- Closes the rear end of a robot's box frame, 780 wide and 200 high, and holds its cooling fan.
- Datum: middle of that end; x to the right, z up.
- M5 slots to screw into: along z = ±70 on the rails, and upright at x = ±360 on the posts.
- Through holes in the posts at x = ±360, z = 70, a key reaches the frame's screws.
- Between the rails, 120 mm is free in height. The fan is 119 mm square with a 114 mm opening and screw holes on a 105 mm square; it goes at x = 237, with a finger guard on each side, held by the same screws.
- Wheel mounts stand at both lower corners. From x = ±336 outward they reach up to z = -10; from x = ±332 to ±336, up to z = -31; from x = ±311 to ±332 a flange lies on the rail, up to z = -60. Wheel leads enter above that flange, at about z = -26, and a rubber edging 20 mm long goes on the panel's edge above them.
- A sign 298 mm wide goes over the middle and shares the panel's screws.
- Outdoors, in sun and dust; 1 a year.

Nothing here asks for depth, so the panel stays flat: 2 mm 5052-H32, laser cut, 734 x 162 mm.

Its screws follow the frame's slots. Nine lie in the two rows at z = ±70 and one on each post, all through 5.5 mm holes. A twelfth hole, at the bottom in the middle, is a spare. Five of the nine lie within the sign's width, so the sign needs no holes of its own in the panel.

The fan just fits between the rails, 119 in 120 mm, and that fixes its height at the panel's middle. The panel has a 114 mm opening for it and four 4.5 mm holes. That opening lets a hand in, so the fan must not run without its outer guard.

The lower corners are cut away by 59 x 72 mm. The cut starts at x = 308, 3 mm short of the wheel mounts, and ends at z = -9, 1 mm above them. The leads enter through the same notch, where 24 x 51 mm stay open between panel, mount and rail, and the upper 22 mm, where the leads pass, are 28 mm wide; the rubber edging goes on the notch's upper edge. The upper corners are cut away by 21 x 26 mm, which keeps the key holes free and leaves a gap of at most 4 x 5 mm into the box. All outline corners have a 6 mm radius, so no sharp point is left to catch a hand.

CAD program (build123d, mm):

```python
"""Rear panel. Drawn lying flat: y here is the brief's z, and the thickness runs along z, from the frame outward."""

from build123d import *

FRAME_W = 780
FRAME_LOW = 305
FRAME_TOP = 505
PROFILE = 40
SLOT_AT = 10
POST = FRAME_TOP - FRAME_LOW
RAIL_X = (FRAME_W - PROFILE) / 2
CLEAR = {2: 2.4, 2.5: 2.9, 3: 3.4, 4: 4.5, 5: 5.5, 6: 6.6, 8: 9}
SHEET, PANEL_R, PANEL_ROW = 2, 6, POST / 2 - PROFILE / 2 - SLOT_AT
END_W, END_H, END_TOP_NOTCH, END_LOW_NOTCH = 734, 162, (21, 26), (59, 72)
END_HOLES = [(x, z) for x in (-280, -140, 140, 280) for z in (-PANEL_ROW, PANEL_ROW)] + [(0, PANEL_ROW)]
END_POST_HOLES, END_SPARES = [(side * (RAIL_X - SLOT_AT), 0) for side in (-1, 1)], [(0, -PANEL_ROW)]
FAN_PITCH = 105
FAN_BORE = 114
FAN_X = 237


def corners(pitch, at=(0, 0)):
    return [(at[0] + i * pitch[0] / 2, at[1] + j * pitch[1] / 2) for i in (-1, 1) for j in (-1, 1)]


def holes(points, d):
    with Locations(*points):
        Circle(d / 2, mode=Mode.SUBTRACT)


fan = True

with BuildPart() as panel:
    with BuildSketch() as sketch:
        Rectangle(END_W, END_H)
        for (w, h), up in ((END_TOP_NOTCH, 1), (END_LOW_NOTCH, -1)):
            with Locations(*[(side * END_W / 2, up * END_H / 2) for side in (-1, 1)]):
                Rectangle(2 * w, 2 * h, mode=Mode.SUBTRACT)
        fillet(sketch.vertices(), PANEL_R)
        holes(END_HOLES + END_POST_HOLES + END_SPARES, CLEAR[5])
        if fan:
            holes([(FAN_X, 0)], FAN_BORE)
            holes(corners((FAN_PITCH, FAN_PITCH), (FAN_X, 0)), CLEAR[4])
    extrude(amount=SHEET)

result = panel.part
```
